Job: turn a suction line through a right angle, from a hose coming from the right into a rigid duct going up, and be the point where the duct is held.

Datum: the crossing of the two axes. The hose fitting seats on a face 75 mm to the right, the duct flange on a face 25 mm above. Both are 60 mm round with four 4.5 mm holes on a 50 mm circle at 45°. Each carries its own O-ring in a groove, 36 mm inside and 41 mm outside, and needs a smooth face. The hose fitting's bore is 28 mm, the duct's 32 mm. A bracket holds the front face, 25 mm in front of the axes, with M4 screws 15 mm above and below centre, at 18 and 43 mm from the right-hand face.

It sees 80 kPa of vacuum, 1,000 l/min of room air, and a 100 N hand load at its left end. 40 a year.

A solid block gives three flat mounting faces and a sealed corner with no weld. At 40 a year it is milled from 50 mm square 6061 bar, 100 mm long, and anodised black.

The square section suits the bolt pattern. At 45° the four M4 holes fall in the corners, 7 mm from the sides, and the 41 mm seal still lies wholly on the face. The round flanges overhang the flats by 5 mm, which does no harm.

A 25 mm bore runs 75 mm from the right-hand face to the duct's axis. A 32 mm port, 40 mm deep, comes down to meet it. Both are cut from outside, and neither leaves an opening to plug. The bore is drilled, but the port is milled to a flat floor, 10 mm above the lower face: a 118° drill taken to the same depth would put its point only 0.4 mm from that face. All M4 threads are blind, 11 mm deep, so no screw can leak. The bracket's threads sit 15 mm off centre, where about 6 mm of metal is left between hole and bore. Four spare M4 threads are in the lower face.

The model, in FreeCAD:

```python
"""Elbow block.

The origin is the crossing of the two axes. The brief's up is +x, its right +y and its front -z.
INLET is the lower face, which has only the spare threads.
"""

from math import cos, radians, sin, tan

import FreeCAD as App
import Part
from FreeCAD import Vector

PITCH = {3: 0.5, 4: 0.7, 5: 0.8, 6: 1}
BLIND = {3: (6.5, 7.3), 4: (11, 12.5), 6: (17, 19)}  # tapped depth with the tap's lead of 2.5 pitches, drilled depth
DRILL_POINT = 118
BLOCK = 50
ELBOW_L = 100
HALF = BLOCK / 2
BORE_D, PORT_D, PORT_DEPTH = 25, 32, 40
ELBOW_BORE = 75
BOLT_CIRCLE = 50
ELBOW_SEATS = [(x, z) for x in (-15, 15) for z in (18, 43)]
ELBOW_SPARES = [(y, z) for y in (-10, 15) for z in (-20, 20)]  # M4


def ring(d, count, start=0):
    angles = [radians(start + i * 360 / count) for i in range(count)]
    return [(d / 2 * cos(a), d / 2 * sin(a)) for a in angles]


BOLTS = ring(BOLT_CIRCLE, 4, 45)


def frame(origin, x_dir, z_dir):
    x_dir, z_dir = Vector(*x_dir), Vector(*z_dir)
    return App.Placement(Vector(*origin), App.Rotation(x_dir, z_dir.cross(x_dir), z_dir, "ZXY"))


def on(place, points):
    return [place * App.Placement(Vector(x, y, 0), App.Rotation()) for x, y in points]


ELBOW_IN = frame((0, ELBOW_L - HALF, 0), (1, 0, 0), (0, 1, 0))
ELBOW_OUT = frame((HALF, 0, 0), (0, 1, 0), (1, 0, 0))
INLET = frame((-HALF, 0, 0), (0, 1, 0), (-1, 0, 0))
BRACKET_SEAT = frame((0, ELBOW_L - HALF, -HALF), (1, 0, 0), (0, 0, -1))


def drilled(d, depth, finished=0, finished_depth=0):
    """The room of a blind hole below z = 0, with its drill point and its tapped or reamed length."""
    tip = Vector(0, 0, -depth - d / 2 / tan(radians(DRILL_POINT / 2)))
    profile = Part.makePolygon([Vector(), tip, Vector(d / 2, 0, -depth), Vector(d / 2, 0, 0), Vector()])
    hole = Part.Face(profile).revolve(Vector(), Vector(0, 0, 1), 360)
    if finished:
        thread = Part.makeCylinder(finished / 2, finished_depth, Vector(0, 0, -finished_depth))
        hole = hole.fuse(thread).removeSplitter()
    return hole


TAPPED = {m: drilled(m - PITCH[m], deep, m, thread) for m, (thread, deep) in BLIND.items()}

bore = drilled(BORE_D, ELBOW_BORE).transformed(ELBOW_IN.toMatrix())
port = Part.makeCylinder(PORT_D / 2, PORT_DEPTH, Vector(HALF, 0, 0), Vector(-1, 0, 0))
places = on(ELBOW_IN, BOLTS) + on(ELBOW_OUT, BOLTS) + on(BRACKET_SEAT, ELBOW_SEATS) + on(INLET, ELBOW_SPARES)

block = Part.makeBox(BLOCK, ELBOW_L, BLOCK, Vector(-HALF, -HALF, -HALF))
block = block.cut(bore).cut(port)
block = block.cut([TAPPED[4].transformed(place.toMatrix()) for place in places])

result = block.removeSplitter()
Part.show(result)
```
